Needed 800 times a year, this bracket holds two parallel guide rods on the outside of a vehicle's side rail, so that a sprung bumper can slide along them. Each rod is 16 mm thick, 252 mm long and tapped M8 in both ends; the rods lie level with each other, 45 and 95 mm out from the rail's face, and at their height the rail has two M8 threads 190 mm apart, centred on the rods' length. Sleeves 32 mm across run on the rods and strike the bracket at both ends of their travel, with about 200 N shared between the two rods, while a tyre begins 150 mm behind the middle and the rail's lower edge is 22 mm below the rods.

Two walls and a back are wanted, so I fold a U from 5 mm S235, laser-cut and painted. Its inner faces are 252 mm apart, so the rods just fill it, and the walls double as end stops for the sleeves.

All holes are 9 mm for M8. The rods can find their own line in the sliding bushes before their screws are tightened, which spares precise boring in a folded part.

The bracket is 44 mm high, so it ends level with the rail's lower edge. If one wall takes the whole stop alone, 200 N at 65 mm from the back bends a section of 44 x 5² / 6 = 183 mm³ with 71 MPa. The rear wall ends 19 mm ahead of the tyre, and the walls' free corners are rounded.

The part in OpenSCAD (millimetres):

```openscad
// Bumper bracket, drawn about the middle of the inner rod: X runs along the rods,
// Y out from the rail, whose face lies at y = -45. RAIL_Y and ROD_Y count from the
// vehicle's middle.

$fn = 96;

SIDES = [-1, 1];  // left, right
CLEAR_8 = 9;  // ISO 273 medium hole
RAIL_Y = 240;
BUMPER_TRAVEL = 50;
SLIDER_L = 200;
ROD_Y = 285;
ROD_PAIR = [0, 50];  // two rods a side, so that a slider can't roll
BUSH_SLEEVE_D = 32;
BUSH_PROUD = 1;
ROD_L = SLIDER_L + 2 * BUSH_PROUD + BUMPER_TRAVEL;
GUIDE_T = 5;
GUIDE_H = 44;
GUIDE_BOLTS = [-95, 95];

BEND_R = 6;  // inside the folds
TIP_R = 6;
eps = 0.1;

x = (ROD_L + GUIDE_T) / 2;
web = RAIL_Y + GUIDE_T / 2 - ROD_Y;
tip = ROD_PAIR[1] + BUSH_SLEEVE_D / 2;

// A trough up to y = top, with radius r about the centres of the folds.
module trough(r, top) {
    bend = BEND_R + GUIDE_T / 2;
    hull() {
        for (side = SIDES)
            translate([side * (x - bend), web + bend]) circle(r);
        translate([-(x - bend + r), top - 1]) square([2 * (x - bend + r), 1]);
    }
}

// The section of the folded sheet.
module folded() {
    difference() {
        trough(BEND_R + GUIDE_T, tip);
        trough(BEND_R, tip + 1);
    }
}

// The bracket seen along the rods, with rounded tips.
module side_outline() {
    hull() {
        translate([web - GUIDE_T, -GUIDE_H / 2]) square([GUIDE_T, GUIDE_H]);
        for (side = SIDES)
            translate([tip - TIP_R, side * (GUIDE_H / 2 - TIP_R)]) circle(TIP_R);
    }
}

module bumper_bracket() {
    difference() {
        intersection() {
            linear_extrude(GUIDE_H + 2 * eps, center = true) folded();
            rotate([90, 0, 90])
                linear_extrude(2 * ROD_L, center = true) side_outline();
        }
        // the rods find their places in its clearance holes
        for (y = ROD_PAIR)
            translate([0, y, 0]) rotate([90, 0, 90])
                cylinder(d = CLEAR_8, h = 2 * ROD_L, center = true);
        for (bolt = GUIDE_BOLTS)
            translate([bolt, 0, 0]) rotate([90, 0, 0])
                cylinder(d = CLEAR_8, h = -2 * web);
    }
}

bumper_bracket();
```
